The filter basket of a pool robot is emptied through its bottom, which also holds the water inlet. Positions are x/y/z in mm from the floor under the robot's centre, basket seated, y rearward.
- Cage above: 230×101, centre 0/−109/70, corner radius 14, walls 2.5 plus 0.3 mesh.
- Hinge: 2.5 mm pins at y/z −58.1/64.3, through cage lugs x ±88 to ±92; opens 93°.
- Cage barb for a catch: 6 wide, at y −160.6, top face z 85. A thumb frees it.
- Hull below: seat z 67.5; intake shaft 160×22, centre y −77.
- Hull guides: ribs beside and behind the basket, 0.6 clear of it, that open out above z 90.
- Inlet flap on top: seat z 76, ST2.9 screws at y −96, x 0 and ±60.
- Load: 10 N of wet dirt, also while the basket is carried.
- It must find the intake when lowered blind.
- Chlorinated water; 20,000 a year.

PP suits a catch that bends at every emptying, and it stands chlorine. The floor is a 2.5 mm sheet with a 6 mm rim that fits inside the cage.

The inlet is 156 × 18 mm. Its collar rises to z 76 as the flap's seat, and its spigot reaches 10 mm down into the shaft. A lead-in at the spigot's end and two wedge feet at the front help it to find its place.

Two knuckles at the rear hold the pins. At the front a tab 20 mm wide and 2.8 mm thick hooks over the cage's barb through a window. It carries about half of the 10 N. To free it, the thumb moves it by 1 mm at 15 mm height, a strain of 1.5 × 2.8 × 1 / 15² = 1.9%, which PP takes repeatedly. A lip at the top gives the thumb its hold.

The part in CadQuery (millimetres):

```python
"""Basket floor."""

from math import radians, tan
import cadquery as cq

DRAFT = 0.7
SEAT_DRAFT = 0.55
PRESS = 0.08  # interference of what is pressed into a moulding
ST29 = dict(pilot=2.3, boss=6.2, clear=3.3)


def lean(height, draft=DRAFT):
    return height * tan(radians(draft))


def block(x0, x1, y0, y1, z0, z1, draft=0, r=0):
    """A pad with these sizes at z0 that narrows by its draft toward z1."""
    (x0, x1), (y0, y1), less = sorted((x0, x1)), sorted((y0, y1)), lean(abs(z1 - z0), draft)

    def plan(inset, z):
        sketch = cq.Sketch().rect(x1 - x0 - 2 * inset, y1 - y0 - 2 * inset)
        if r:
            sketch = sketch.vertices().fillet(max(r - inset, 0.3)).reset()
        return sketch.moved(cq.Location(((x0 + x1) / 2, (y0 + y1) / 2, z)))

    if draft:
        return cq.Workplane("XY").placeSketch(plan(0, z0), plan(less, z1)).loft(ruled=True)
    return cq.Workplane("XY").placeSketch(plan(0, z0)).extrude(z1 - z0)


def across(profile, x0, x1):
    """A side profile (y, z), drawn out across the robot."""
    return cq.Workplane("YZ", origin=(x0, 0, 0)).polyline(profile).close().extrude(x1 - x0)


def pair(solid):
    return solid.mirror("YZ", union=True)


BASKET_X, BASKET_Y, BASKET_Z, BASKET_R, BASKET_WALL = 115, (-159.5, -58.5), 70, 14, 2.5
WALL_COLUMNS = [(3, 46), (52, 98)]
CATCH_Z, CATCH_X, CATCH_THICK = 85, 10, 2.8  # barb of the floor's catch; half width and thickness of its tab
CATCH_LIP = (2.6, 6)
FLOOR_HINGE = (-58.1, 64.3)
FLOOR_PIN = 2.5
KNUCKLE_R = 2.9
LUG_X, KNUCKLE_X = (88, 92), (92.3, 100)  # on the cage and on the floor
FOOT_Z, FOOT_X = 56, 85  # the basket stands on four wedges, two here and two on the cage's lugs, which also lead it into the hull
FLOOR_SHEET = 2.5
INLET_X, INLET_Y, COLLAR_Z = 78, (-86, -68), 76
FLAP_SCREWS = [(x, -96) for x in (-60, 0, 60)]
MESH = 0.3
SPIGOT = 10  # the shut lid keeps it in the intake


def make_basket_floor():
    """The basket's bottom with its inlet: it is hinged at the rear, and drops open when the front catch is pulled."""
    front, rear = BASKET_Y
    under, gap = BASKET_Z - FLOOR_SHEET, BASKET_WALL + MESH + 0.3
    floor = (
        block(-BASKET_X, BASKET_X, front, rear, BASKET_Z, under, 1, BASKET_R)
        .union(block(gap - BASKET_X, BASKET_X - gap, front + gap, rear - gap, BASKET_Z, BASKET_Z + 6, 1.5, BASKET_R - gap))
        .cut(block(gap + 2 - BASKET_X, BASKET_X - gap - 2, front + gap + 2, rear - gap - 2, BASKET_Z, BASKET_Z + 6, -1, BASKET_R - gap - 2))
        .union(block(-INLET_X - 2.2, INLET_X + 2.2, INLET_Y[0] - 2.2, INLET_Y[1] + 2.2, BASKET_Z, COLLAR_Z, 1, 5))
    )
    for out, z0, z1, draft in ((1.7, under, under - SPIGOT + 2, 1), (1.55, under - SPIGOT + 2, under - SPIGOT, 22)):  # spigot in the intake, with its lead-in
        floor = floor.union(block(-INLET_X - out, INLET_X + out, INLET_Y[0] - out, INLET_Y[1] + out, z0, z1, draft, 3.7 + out))
    floor = floor.cut(block(-INLET_X, INLET_X, *INLET_Y, COLLAR_Z, under - SPIGOT, 1, 3.7))

    floor = floor.union(flap_bosses())
    for x, y in FLAP_SCREWS:
        floor = floor.cut(flap_pilot().translate((x, y, 0)))

    tab = across(catch_tab(), -20, 20).intersect(block(-CATCH_X, CATCH_X, front - 10, front + 5, BASKET_Z, 100, SEAT_DRAFT))
    foot = across([(front + 0.1, under), (front + 5.5, FOOT_Z), (front + 8.5, FOOT_Z), (front + 8.7, under)], 0, BASKET_X).intersect(
        block(FOOT_X - 1, FOOT_X + 1, -170, -140, under, FOOT_Z, SEAT_DRAFT)
    )
    return (
        floor.union(tab)
        .union(block(-CATCH_X, CATCH_X, front + 1, catch_tab()[-1][0], BASKET_Z, under, SEAT_DRAFT))
        .cut(catch_window())
        .union(pair(foot))
        .union(pair(floor_knuckle()))
        .cut(pair(block(LUG_X[0] - 0.3, KNUCKLE_X[0], rear - BASKET_WALL - 0.3, rear + 1, under, BASKET_Z)))
        .cut(pair(floor_pin_core()))
    )


def flap_bosses():
    """The screw bosses, from their roots to their tips."""
    length = COLLAR_Z - BASKET_Z
    return (
        cq.Workplane("XY", origin=(0, 0, BASKET_Z))
        .pushPoints(FLAP_SCREWS)
        .circle(ST29["boss"] / 2 + lean(length))
        .extrude(length, taper=DRAFT)
    )


def flap_pilot():
    """The cored hole for a tapping screw, with its lead-in."""
    r, end = ST29["pilot"] / 2, BASKET_Z - FLOOR_SHEET
    return (
        cq.Workplane("XZ")
        .polyline([(0, COLLAR_Z), (r + 0.5, COLLAR_Z), (r + 0.05, COLLAR_Z - 0.6), (r - 0.07, end), (0, end)])
        .close()
        .revolve(360, (0, 0, 0), (0, 1, 0))
    )


def catch_tab():
    """Side view: up its inner face, round the thumb lip, and down its outer face."""
    y, knee, (out, high) = BASKET_Y[0] - 0.15, CATCH_Z + 1.2, CATCH_LIP
    return [(y, BASKET_Z), (y - 0.16, knee + 0.8), (y - out - 0.8, CATCH_Z + high + 0.6), (y - out - CATCH_THICK + 0.3, CATCH_Z + high), (y - CATCH_THICK + 0.16, knee), (y - CATCH_THICK, BASKET_Z)]


def catch_window():
    half = WALL_COLUMNS[0][0] + 0.5
    return block(-half, half, BASKET_Y[0] - 20, BASKET_Y[0] + 0.5, CATCH_Z - 3.5, CATCH_Z + 0.1)


def floor_knuckle():
    (y, z), r, rear = FLOOR_HINGE, KNUCKLE_R, BASKET_Y[1]
    side = [(y - r - 0.1, BASKET_Z - 1), (y - r + 0.05, z - r), (y + r - 0.05, z - r), (y + r, z + 1), (rear - 0.3, BASKET_Z - 1)]
    width = block(*KNUCKLE_X, -70, -50, BASKET_Z - FLOOR_SHEET, FOOT_Z, SEAT_DRAFT).union(
        block(*KNUCKLE_X, -70, -50, BASKET_Z - FLOOR_SHEET, BASKET_Z)
    )
    return across(side, 0, BASKET_X).faces("<Z").edges("|X").fillet(r - 0.2).intersect(width)


def floor_pin_core():
    return cq.Workplane("YZ", origin=(KNUCKLE_X[0] - 0.2, *FLOOR_HINGE)).circle((FLOOR_PIN - PRESS) / 2).extrude(50)


result = make_basket_floor()
```
